One of two parallel guide shafts in a small air slide. This one also sets the distance between the end plates.

- The plates' inner faces are 272 mm apart. Each has an 8.0 mm seat, 2 mm deep, and the shaft bottoms in both.
- An M4 cap screw comes through each plate on the shaft's axis and reaches 6.4 mm past the seat's floor.
- Two oil-filled bronze bushes, sized to 8.03 mm, slide along it at up to 400 mm/s and want about 0.06 mm of play.
- The load is 9.4 N at mid-span, with sag under 0.2 mm.
- Indoor machines, -10 to 60 °C, greased once for life.
- 3,000 a year.

The bushes and seats call for a hard, smooth 8 mm bar of exact length. C45 is sawn, faced and tapped at both ends, ground centreless to 7.95 mm and hard-chromed. The chrome brings it to 7.97 mm, which gives the bushes their 0.06 mm of play.

Length is 272 + 2 × 2 = 276 mm. The end faces do the locating, so they are faced square and the screws only pull the plates onto them.

Each end is tapped M4, 8 mm deep in a 10.5 mm drilling, so a screw reaching 6.4 mm in cannot bottom. A 0.4 mm chamfer leads each end into its seat and through the bushes.

With pinned ends the sag is 9.4 × 272³ / (48 × 205,000 × 196) = 0.10 mm, half of what is allowed.

CAD program (build123d, mm):

```python
"""Solid shaft."""

from math import radians, tan
from build123d import *

STROKE = 230
CARRIAGE_L, STOP_PROUD = 40, 1
HALF_GAP = (STROKE + CARRIAGE_L) / 2 + STOP_PROUD
M4 = (4, 0.7, 3.3)
TAP_EDGE = 0.1
POINT = 140
SHAFT_D = 8
SHAFT_PLAY, SHAFT_SEAT, SHAFT_LEAD = 0.05, 2, 0.4  # the chrome takes 0.02 of the play
SHAFT_R = (SHAFT_D - SHAFT_PLAY) / 2
SOLID_L = 2 * (HALF_GAP + SHAFT_SEAT)
SHAFT_TAP, SHAFT_DRILL = 8, 10.5
Z = Vector(0, 0, 1)
ON_BASE = (Align.CENTER, Align.CENTER, Align.MIN)


def point_length(d):
    """Length of a drill's point."""
    return d / 2 / tan(radians(POINT / 2))


def half_section(points, plane=Plane.XZ):
    """A sketch of (radius, height) corners, to be revolved."""
    with BuildSketch(plane) as section:
        Polygon(*points, align=None)
    return section.sketch


def hole(at, way, d, depth, pointed=False, mouth=0.0):
    """Cuts a round hole into the piece being built, flat or pointed at the bottom, its mouth chamfered."""
    r, axis = d / 2, Plane(at, z_dir=way)
    rim = [(r + mouth, 0), (r, mouth)] if mouth else [(r, 0)]
    section = half_section([(0, 0), *rim, (r, depth), (0, depth + pointed * point_length(d))], Plane(at, axis.x_dir, -axis.y_dir))
    revolve(section, Axis(at, way), mode=Mode.SUBTRACT)


def tapped(at, way, thread, depth, drilled):
    """Cuts a tapped hole into the piece being built."""
    hole(at, way, thread[2], drilled, pointed=True)
    hole(at, way, thread[0], depth, mouth=TAP_EDGE)


with BuildPart() as shaft:
    Cylinder(SHAFT_R, SOLID_L, align=ON_BASE)
    chamfer(shaft.edges().filter_by(GeomType.CIRCLE), SHAFT_LEAD)
    tapped((0, 0, 0), Z, M4, SHAFT_TAP, SHAFT_DRILL)
    tapped((0, 0, SOLID_L), -Z, M4, SHAFT_TAP, SHAFT_DRILL)

result = shaft.part
```
